The hot chamber of a laboratory furnace needs a floor. The chamber is rated to 1600 °C in air.

The floor lies on a 45 mm layer of backing board (0.2 W/mK, good for 1430 °C), with the steel casing below that at roughly 100 °C. Backing boards enclose it on four sides and leave a pocket 370 long and 260 wide. The chamber's walls and roof stand on its rim and weigh about 5 kg. Heating elements hang from above, and their tips end 50 mm over the backing layer; they must not touch anything. Nothing is fastened to it. We build 20 furnaces a year.

The face sees 1600 °C, so this is class 1800 alumina fibre board. Brick would bear the heat too, but is heavier and slower to warm up.

The board is a plain slab of 370 x 260 that fills the pocket, held by its neighbours, so it needs no holes or screws that would carry heat down. It is sawn from stock board.

Thickness is set from both sides. The element tips hang 50 mm up, and 40 mm leaves them 10 mm of air. Underneath, the backing must stay below 1430 °C. With about 0.35 W/mK for the hot board, the resistances are 0.114 and 0.225 m²K/W. A third of the 1500 K drop then falls in this board, and the joint sits near 1100 °C.

CAD program (build123d, mm):

```python
"""Lining floor."""

from build123d import *

ROOM_L = 290
ROOM_W = 180
HOT_T = 40
HOT_L = ROOM_L + 2 * HOT_T
HOT_W = ROOM_W + 2 * HOT_T


def pads(width, height, z0, z1, radius=0, spots=((0, 0),), plane=Plane.XY, mode=Mode.ADD):
    """Rectangles with round corners; with a radius of half the shorter side, slots."""
    with BuildSketch(plane.offset(z0)) as sketch:
        with Locations(*spots):
            if 2 * radius == min(width, height):
                SlotOverall(max(width, height), 2 * radius, rotation=90 * (height > width))
            elif radius:
                RectangleRounded(width, height, radius)
            else:
                Rectangle(width, height)
    extrude(sketch.sketch, z1 - z0, plane.z_dir, mode=mode)


length = HOT_L
width = HOT_W
height = HOT_T

with BuildPart() as slab:
    pads(length, width, 0, height)

result = slab.part
```
